Background: two shelves of electronics stand one above the other in a drum, each on a pair of lengthwise members between two end discs. All four members should be the same.

- The discs' inner faces are 336 mm apart, and one M4 screw comes through each disc on the member's axis.
- A shelf lies on top and is held by M3 screws at 100 mm on either side of mid-length.
- Under the lower pair, sliding feet are fixed by M3 screws from below, at 113 mm on either side of mid-length.
- The foot's seat takes a member 10 mm wide.
- Out of the drum, the rack of about 3 kg hangs from one disc alone.
- Dry inside; eight are needed a year.

Square bar gives the shelf a flat to lie on and the foot a flat to hang from, so this is 10 x 10 aluminium 6061, sawn to 336 and tapped. Nothing else needs machining.

Each end has an M4 thread 14 deep. Four M3 threads go right through, at ±100 and ±113. Because they are open on both sides, one bar serves as an upper or a lower member, and left or right.

With the rack hanging from one disc, each bar carries a quarter of 30 N over 336 mm. Taken as a lone cantilever it sees 7.5 x 168 = 1.3 N m, or 7.6 MPa, and its end sags by about 0.6 mm. The shelves stiffen it further, so no larger section is needed.

The model, in FreeCAD:

```python
"""Rack rail."""

import FreeCAD as App
import Part
from FreeCAD import Vector

PITCH = {3: 0.5, 4: 0.7, 5: 0.8, 6: 1, 8: 1.25, 10: 1, 12: 1.5, 16: 1.5, 20: 1.5}  # M10 to M20 are fine threads
RAIL = 10
RAIL_L = 336
RAIL_HOLES = (-100, 100)
SKID_Y = 113
Y = Vector(0, 1, 0)
Z = Vector(0, 0, 1)
SIDES = (-1, 1)  # the bar's two ends

# each place is a point on the surface and the direction out of it
RAIL_END_TAPS = [(Vector(0, s * RAIL_L / 2, 0), Y * s) for s in SIDES]
RAIL_TOP_TAPS = [(Vector(0, y, RAIL / 2), Z) for y in (-SKID_Y, *RAIL_HOLES, SKID_Y)]


def drill(shape, places, d, depth):
    """Blind holes, with the point of a 118 degree drill."""
    for point, way in places:
        shape = shape.cut(Part.makeCylinder(d / 2, depth, point, -way))
        shape = shape.cut(Part.makeCone(d / 2, 0, 0.3 * d, point - way * depth, -way))
    return shape


def pierce(shape, places, d, depth):
    for point, way in places:
        shape = shape.cut(Part.makeCylinder(d / 2, depth + 1, point + way, -way))
    return shape


def tap(shape, places, d, depth):
    shape = pierce(shape, places, d, depth)
    return drill(shape, places, d - PITCH[d], depth + 3 * PITCH[d])


def make_rack_rail():
    rail = Part.makeBox(RAIL, RAIL_L, RAIL, Vector(-RAIL / 2, -RAIL_L / 2, -RAIL / 2))
    rail = tap(rail, RAIL_END_TAPS, 4, 14)
    rail = pierce(rail, RAIL_TOP_TAPS, 3, RAIL + 1)
    return rail.removeSplitter()


result = make_rack_rail()
Part.show(result)
```
